- One of two lengthwise members, low in the welded steel frame of a greenhouse carrier. It carries the battery, electrical boxes, drive springs and rail axles.
- Datum: mid-length, on the underside; y runs along the member.
- It rests on 40 mm wide cross members centred at y = −445, −275 and +445, and ends between end members whose inner faces are at y = ±696 and whose centres are at ±716.
- Everything on top sits 40 mm above the datum.
- M6 threads needed on top, on the centreline, at y = −645, −425, −260, −40, 173, 258 and 343. One M8 thread from below at y = 0, for a rubber buffer.
- Worst load: 4.8 kN upward from an axle hanger at y = ±660.
- Humid air, with fertiliser in the water.
- 300 a year.

The neighbours set a height of 40 and a length of 1,392, so this is a plain sawn length of 40 × 40 × 3 welded tube in S235, which welds to the rest of the frame.

The axle load acts between the cross member at 445 and the end member at 716. Taken as a simple span, that gives 4.8 kN × 215 × 56 / 271 = 213 N m. With a nut hole taken out of the top wall the section modulus is about 3,900 mm³, so the stress is about 55 MPa.

A 3 mm wall holds only three turns of an M6 thread. I use countersunk rivet nuts: seven 9 mm holes on top and one of 11 mm below, each with a shallow countersink so that the heads lie flush under trays and mounts. The holes are drilled after the frame is welded, so weld distortion doesn't shift them. Powder coat keeps the wet off.

The part in OpenSCAD (millimetres):

```openscad
// Long member. The origin is on the tube's axis at mid-length, 20 above the brief's datum.

$fn = 96;

SIDES = [1, -1];
FRAME_END = 736;
TUBE = 40;
TUBE_WALL = 3;
BATTERY_Y = 258;
TRAY_SCREW = 85;
MOUNT_Y = 110;
CONTROL_Y = -535;
POWER_Y = -150;
FLOOR_NUT_YS = [
    for (y = [CONTROL_Y, POWER_Y], s = SIDES) y + s * MOUNT_Y,
    for (k = [-1, 0, 1]) BATTERY_Y + k * TRAY_SCREW
];
RIVET_NUT_M6 = [9, 11];  // body, countersunk head
RIVET_NUT_M8 = [11, 13];
eps = 0.01;

module oblong(w, h, r) {
    offset(r = r) square([w - 2 * r, h - 2 * r], center = true);
}

// Countersunk at z = 0, going down.
module rivet_hole(size, wall) {
    body = size[0] / 2;
    head = size[1] / 2;
    rotate_extrude()
        polygon([
            [0, -wall - 1],
            [body, -wall - 1],
            [body, body - head],
            [head + eps, eps],
            [0, eps]
        ]);
}

// Runs along y, centred on the origin.
module tube(w, h, wall, length) {
    rotate([90, 0, 0])
        linear_extrude(length, center = true)
            difference() {
                oblong(w, h, 2 * wall);
                oblong(w - 2 * wall, h - 2 * wall, wall);
            }
}

difference() {
    tube(TUBE, TUBE, TUBE_WALL, 2 * (FRAME_END - TUBE));

    for (y = FLOOR_NUT_YS)
        translate([0, y, TUBE / 2])
            rivet_hole(RIVET_NUT_M6, TUBE_WALL);

    translate([0, 0, -TUBE / 2])
        rotate([180, 0, 0])
            rivet_hole(RIVET_NUT_M8, TUBE_WALL);
}
```
